- Connects a tilt cylinder's fork end to a lug on a forklift's fork frame.
- Lug: 20 mm thick, bore 20.00 mm. The pin must stay fast in it.
- Fork end: 44 mm over its cheeks, 20.6 mm slot, bore 20.08 mm. It rocks a few degrees on the pin.
- Highest thrust: 39 kN at 200 bar.
- Goes in from one side, and must not creep out either way.
- Dusty hall, rare greasing. 60 pins a year.

The bores fix the nominal diameter, so I check whether 20 mm is enough. In double shear 39 kN gives 62 MPa. Bending governs: each cheek pushes with 19.6 kN about 11 mm from the lug's reaction, 219 N m in all, or 280 MPa. Quenched and tempered 42CrMo4 takes that with a good reserve.

The shank is turned to 20.024 mm. It presses into the lug by 0.024 mm and leaves 0.056 mm in the fork end, so the rocking happens there.

A head 30 mm across and 6 mm thick stops the pin on one side. On the other, a 19 mm groove takes a standard circlip. The grip between them is 44.2 mm, 0.2 mm more than the fork end, so it isn't clamped. The tip is chamfered for pressing in.

CAD program (CadQuery, mm):

```python
"""Clevis pin."""

import cadquery as cq

CIRCLIP = {20: (19, 1.2, 4, 2.6, 2, 3.6), 40: (37.5, 1.75, 6, 4.4, 2.5, 5.6)}  # DIN 471: groove, thickness, lug, back, plier hole, gap


def turned(*corners):
    """A round piece about Z, from the (diameter, height) corners of its half section."""
    return (
        cq.Workplane("XZ")
        .polyline([(d / 2, z) for d, z in corners])
        .close()
        .revolve(360, (0, 0, 0), (0, 1, 0))
    )


def headed_pin(d, grip, play=0.02):
    """A pin with a head below z = 0 and a groove to DIN 471 beyond its grip."""
    shank, groove, clip = d - play, CIRCLIP[d][0], CIRCLIP[d][1] + 0.1
    return turned(
        (0, -6), (d + 8, -6), (d + 10, -5), (d + 10, 0),
        (shank, 0), (shank, grip),
        (groove, grip), (groove, grip + clip),
        (shank, grip + clip), (shank, grip + 5),
        (d - 2, grip + 6), (0, grip + 6),
    )


CLEVIS_GRIP = 44.2

result = headed_pin(20, CLEVIS_GRIP, play=-0.024)
```
